- A folding robot arm lowers its elbow onto this piece and rests there. The arm's coated surface must not be marked.
- Datum: middle of the base's top face. The arm's shoulder lies toward −x; z is up.
- Base: 44 × 46 mm, with M4 screws from below at (±12, 4), reaching 10 mm above it. A driver must pass straight down at (7, −31), in a free path 20 mm across.
- Elbow: a drum 73 mm across, with its axis along y at x = 13.5, z = 69. It covers y = −20 to 19; the parts beyond each end are 72 mm across.
- The drum arrives moving down and about 9° toward −x.
- Another joint passes at y = −26.
- Load: 250 N at most. Indoors. 2 a year.

The drum needs a soft seat, so I mill the block from acetal. Spread over a seat about 36 × 38 mm, 250 N is only 0.2 MPa.

The block keeps the base's 44 × 46 mm outline, which leaves 3 mm to the joint passing on one side. Its seat is a 36.5 mm radius hollow round the drum's axis. Because the drum arrives moving toward −x, that side rises to 56 mm and catches it. The other side falls away to 22 mm, as nothing pushes the drum that way.

Both ends of the hollow flare by 4 mm, which widens the gap to the 72 mm parts beyond the drum from at least 0.5 mm at the drum's ends to 4.5 mm at the block's faces. The flares don't steer the drum, so the arm must bring it down in line. The full radius then remains over the middle 38 mm, where the drum is.

Two M4 threads, 12 mm deep, take the screws from below. A shallow scallop in one edge clears the driver's path.

The part in CadQuery (millimetres):

```python
"""Elbow saddle. Takes the elbow's drum against its high side."""

import cadquery as cq

M4_PITCH, M4_CORE = 0.7, 3.3  # ISO 261 coarse thread
EDGE = 0.3  # lead-in chamfer
RUN_OUT = 3  # pitches that a blind hole is drilled beyond its thread
DRUM = 73
LOW_BLOCK = (44, 46)
LOW_CORNER = 3
LOW_SCREWS = [(-48, 19), (62, 19), (7, -31)]
LOW_SCALLOP = 20
LOW_SADDLE_SCREWS = [(-12, 4), (12, 4)]
LOW_BACK, LOW_LIP, LOW_SEAT = 56, 22, (13.5, 69)  # heights of the saddle's two sides; the elbow's axis when the shoulder is 9.2 degrees down
LOW_LEAD = 4  # on both edges of its seat


def tapped(body, points, d, depth):
    """Blind threads that go up from the underside, with the core holes that run on beyond them."""
    underside = cq.Workplane("XY").pushPoints(points)
    threads = underside.circle(d / 2).extrude(depth)
    cores = underside.circle(M4_CORE / 2).extrude(depth + RUN_OUT * M4_PITCH)
    return body.cut(threads).cut(cores)


half = LOW_BLOCK[0] / 2
saddle = (
    cq.Workplane("XY")
    .box(*LOW_BLOCK, LOW_BACK, centered=(True, True, False))
    .edges("|Z")
    .fillet(LOW_CORNER)
)
scallop = cq.Workplane("XY").center(*LOW_SCREWS[2]).circle(LOW_SCALLOP / 2).extrude(LOW_BACK)
saddle = saddle.cut(scallop)

side_view = (
    cq.Workplane("XZ")
    .polyline([
        (-half, 0),
        (half, 0),
        (half, LOW_LIP),
        (0, LOW_BACK),
        (-half + EDGE, LOW_BACK),
        (-half, LOW_BACK - EDGE),
    ])
    .close()
    .extrude(LOW_BLOCK[1], both=True)
)
drum = cq.Workplane("XZ").center(*LOW_SEAT).circle(DRUM / 2).extrude(LOW_BLOCK[1], both=True)
saddle = saddle.intersect(side_view).cut(drum)

for side in (-1, 1):
    lead = cq.Solid.makeCone(
        DRUM / 2 - 1,
        DRUM / 2 + LOW_LEAD,
        LOW_LEAD + 1,
        pnt=cq.Vector(LOW_SEAT[0], side * (LOW_BLOCK[1] / 2 - LOW_LEAD - 1), LOW_SEAT[1]),
        dir=cq.Vector(0, side, 0),
    )
    saddle = saddle.cut(cq.Workplane(obj=lead))

saddle = tapped(saddle, LOW_SADDLE_SCREWS, 4, 12)

result = saddle
```
